- Final carrier of a shutter motor's gearbox; it drives the output shaft and closes the gearbox against the weather.
- Datum: the rear face, z = 0.
- Planets: three, 12 mm wide, near faces at z = -0.25, on 4 mm hardened rollers 19.8 mm long, at radius 10.8.
- Bush: bore 28 mm, closing by 0.03 when fitted, z = 10.5 to 22.5. Its rear end takes thrust.
- Lip seal for a 28 mm shaft: lip at z = 26.2. The carrier may float back 1.25 mm.
- Output shaft: six lobes 3.8 mm wide, 20 mm over lobes and 15 over valleys, rear end at z = 13.5.
- Shaft's retainer: arms 11.7 mm across, with barbs 13.4 across that must catch at z = 11.5.
- A 16 × 4 mm rubber plug must close the bore behind them.
- A hub leaves room up to z = 30.
- 12 Nm at 17 rpm; rain beyond the seal.
- 60,000 a year; five press levels.

At 12 Nm each roller carries 12,000/(3 × 10.8) = 370 N, overhung by 6.25 mm, so the carrier is sintered steel.

- **Disc:** 32 mm across and 10.25 thick. The rollers sit 7.8 mm deep in blind holes, drilled and reamed after sintering, which bear about 104 MPa at their mouths. Being blind, they also open no way for water through the nose.
- **Journal:** ground to 27.9 mm, so 0.07 mm of play remains in the fitted bush. Its cylindrical track ends 2.2 mm past the seal's lip, more than the 1.25 mm of float.
- **Socket:** 16 mm deep, with 0.1 mm of play round the six lobes.
- **Web:** a 2 mm web with a 12 mm bore lies behind the socket. The retainer's barbs spread behind it and catch by 0.7 mm a side. The 14.2 mm bore at the rear gives them room and grips the plug.

The nose stands in the wet, so the pores are sealed with resin and the surface is nickel plated.

CAD program (OpenSCAD, mm):

```openscad
// Output carrier.

$fn = 96;

TUBE_L = 460;
LEAD_IN = [0.4, 1.1];  // 20 degrees, for the lip seal
LOBES = 6;
LOBE_D = 20;
LOBE_W = 3.8;
VALLEY_D = 15;
SHAFT_BORE = 12;
SHAFT_Z = 449;
CATCH_ROOM = 14.2;
JOURNAL_D = 28;
JOURNAL_PLAY = 0.1;
BUSH_Z = TUBE_L - 14;
NOSE_Z = 465;
SUN = 9;
PLANET = 15;
M2 = 0.9;
GAP = 0.25;
ORBIT2 = M2 * (SUN + PLANET) / 2;
PIN2_HOLE = 3.98;
PIN3_DEPTH = 9;
CARRIER2_D = 32;
CARRIER3_T = 10.25;
WALL = 2;
CARRIER3_Z = BUSH_Z - GAP - CARRIER3_T;
eps = 0.01;

// The output shaft's six lobes, with a valley on +x.
module spline(length, valley_d = VALLEY_D, play = 0) {
    tip_r = 1;
    root_r = 1.2;
    rotate(180 / LOBES)
        linear_extrude(length)
            offset(r = -root_r) offset(delta = root_r) {
                circle(d = valley_d);
                for (k = [0 : LOBES / 2 - 1])
                    rotate(360 / LOBES * k)
                        offset(r = tip_r)
                            square([LOBE_D + 2 * play - 2 * tip_r,
                                    LOBE_W + 2 * play - 2 * tip_r], center = true);
            }
}

journal_r = (JOURNAL_D - JOURNAL_PLAY) / 2;
length = NOSE_Z - CARRIER3_Z;

module carrier() {
    difference() {
        // The disc and its journal, a ground round with a lead-in at its end
        rotate_extrude()
            polygon([
                [0, 0],
                [CARRIER2_D / 2, 0],
                [CARRIER2_D / 2, CARRIER3_T],
                [journal_r, CARRIER3_T],
                [journal_r, length - LEAD_IN[1]],
                [journal_r - LEAD_IN[0], length],
                [0, length],
            ]);

        translate([0, 0, SHAFT_Z - CARRIER3_Z])
            spline(NOSE_Z - SHAFT_Z + eps, VALLEY_D + 0.2, 0.1);
        translate([0, 0, -eps])
            cylinder(d = SHAFT_BORE, h = SHAFT_Z - CARRIER3_Z + 2 * eps);
        // leaves the web behind which the retainer catches
        translate([0, 0, -eps])
            cylinder(d = CATCH_ROOM, h = SHAFT_Z - WALL - CARRIER3_Z + eps);
        for (k = [0 : 2])
            rotate(120 * k)
                translate([ORBIT2, 0, -eps])
                    cylinder(d = PIN2_HOLE, h = PIN3_DEPTH + eps);
    }
}

carrier();
```
